The front of a robot's wrist joint needs a closure that holds a crossed roller bearing, 30 × 55 × 10, in its housing ring and keeps rain out round the turning hub. Along the joint's axis from the hub's end face, the gripper link sweeps past at 3, a lip seal 36 × 44 × 4 must sit from 4 to 8, the bearing's outer ring begins at 10, and the housing ring, 72 in diameter, begins at 12.7 and has eight passages for long M3 screws on a 66 circle. A 5 kg load dragged sideways at 430 mm tilts the bearing by 21 N m; one joint goes in each of 40 robots a year.

Only 9.7 mm lie between the sweeping link and the housing ring, and seal, clamping face and screw heads must share them. A turned 6061 ring, 8 mm thick from 4 to 12, does it.

A face from 48 to 55 in diameter presses on the bearing's outer ring. Round it a 2 mm deep bore of 55.03 slips over that ring and centres the cap, so the seal runs true to the hub. The cap stops 0.7 short of the housing ring: the screws then clamp the bearing and nothing else, and a soft gasket can fill the gap.

The tilt adds at most 4 × 21 / (8 × 0.066) = 160 N to a screw, far below the 2 kN or so that an M3 is tightened to. On a 66 circle, a 6 mm counterbore would break out at the 72 rim. The heads therefore lie on a turned rebate, 3.2 deep, which leaves 4.8 mm of metal beneath them.

The model, in FreeCAD:

```python
"""Small joint cap."""

import math
import FreeCAD as App
import Part
from FreeCAD import Vector


def polar(radius, angle):
    return radius * math.cos(math.radians(angle)), radius * math.sin(math.radians(angle))


nose, hub_t = 72, 10
bearing, seal = (30, 55, 10), (36, 44, 4)
cap_z, screw = 4, 3
bolt_pcd, bolts = 66, 8
cap_end = hub_t + 2
CLEAR = {2.5: 2.9, 3: 3.4, 4: 4.5, 5: 5.5, 6: 6.6, 8: 9}
CZ = Vector(0, 0, 1)


def ring_of(pcd, count, start=0):
    return [polar(pcd / 2, start + 360 * k / count) for k in range(count)]


def level(points, z):
    return [Vector(x, y, z) for x, y in points]


def section(*corners):
    """The half section of a turned piece, from corners (diameter, z) or (diameter, z, chamfer)."""
    spots, points = [Vector(c[0] / 2, 0, c[1]) for c in corners], []
    for k, (corner, p) in enumerate(zip(corners, spots)):
        neighbours = spots[k - 1], spots[(k + 1) % len(spots)]
        points += [p + (q - p).normalize() * corner[2] for q in neighbours] if len(corner) > 2 else [p]
    return Part.Face(Part.makePolygon(points + points[:1]))


def turn(*corners):
    return section(*corners).revolve(Vector(0, 0, 0), CZ, 360)


def drill(shape, points, into, diameter, depth):
    return shape.cut([Part.makeCylinder(diameter / 2, depth, p, into) for p in points])


outside, seal_end, heads = bearing[1], cap_z + seal[2], cap_z + screw + 0.2
press, lip, rebate = outside - 0.7 * bearing[2], seal[1] - 4, bolt_pcd - 2 * screw - 1
rim = [(rebate, cap_z, 0.5), (rebate, heads), (nose, heads, 0.4)]
cap = turn((seal[1], cap_z, 0.5), *rim, (nose, cap_end, 0.4), (outside + 0.03, cap_end, 0.4),
           (outside + 0.03, hub_t), (press, hub_t), (press, hub_t - 0.5), (lip, hub_t - 0.5),
           (lip, seal_end), (seal[1], seal_end))
cap = drill(cap, level(ring_of(bolt_pcd, bolts, 180 / bolts), cap_z), CZ, CLEAR[screw], cap_end - cap_z)

result = cap
Part.show(result)
```
